Design the flat front panel of a table clock's case. It closes the front of the wall and carries the window unit before it and the dial unit behind it, together under 1 kg.

Measured from the clock's axis:
- The wall is 201 mm square inside, with 20 mm inside corner radius. Its front edge has a notch 20.2 mm wide and 1 mm deep at the middle of each side, through the wall to 101.5 mm from the axis. The panel must finish flush with that edge.
- The window unit is held by four M6 screws at 86.8 mm sideways and 36.0 mm up and down, with nuts behind.
- The dial hangs on four M3 press-in standoffs, 4.2 mm shank, on a 183 mm circle at 45 degrees.
- A dust ring, 168 mm outside, passes through the panel on the axis and is fixed to it.

The corners stay visible. Indoor use; 2,000 a year.

The notches are 1 mm deep, so a 1 mm panel finishes flush. I use DC01 steel, which welds to the wall and takes press-in standoffs, and cut it by laser because every feature is a flat outline.

The body is 200.6 mm square, 0.2 mm clear of the wall on each side. Four keys, 20 mm wide, reach out to 101.5 mm and drop into the notches, so the panel finds its own place and level before it is welded.

The 168 mm opening fits the dust ring. Between it and the 4.2 mm standoff holes 5.4 mm of sheet remains, and 6.8 mm beside the 6.4 mm holes for the M6 screws. Both are several thicknesses, enough to press the standoffs in without bulging the edge.

Paint follows welding and grinding, with the threads masked.

The part in CadQuery (millimetres):

```python
"""Case front."""

from math import cos, radians, sin
import cadquery as cq

size = 203
corner_r = 21
sheet = 1
inside = size - 2 * sheet
front_play = 0.2  # a side
key_w = 20
clinch_hole = 4.2
sides = 8
half_side = 180 / sides  # the window unit has eight sides, and its screws stand toward its corners
m6_clear = 6.4
plate_circle = 188
plate_screw_x, plate_screw_up = plate_circle / 2 * cos(radians(half_side)), plate_circle / 2 * sin(radians(half_side))
standoff_circle = 183  # four clinch standoffs in the case front carry the dials
ring_d = 168

front = (
    cq.Workplane("XY")
    .box(inside - 2 * front_play, inside - 2 * front_play, sheet, centered=(True, True, False))
    .edges("|Z")
    .fillet(corner_r - sheet - front_play)
    .union(cq.Workplane("XY").box(size, key_w, sheet, centered=(True, True, False)))
    .union(cq.Workplane("XY").box(key_w, size, sheet, centered=(True, True, False)))
    .faces(">Z")
    .workplane(origin=(0, 0, 0))
    .hole(ring_d)
    .rarray(2 * plate_screw_x, 2 * plate_screw_up, 2, 2)
    .hole(m6_clear)
    .polarArray(standoff_circle / 2, 45, 360, 4)
    .hole(clinch_hole)
)

result = front
```
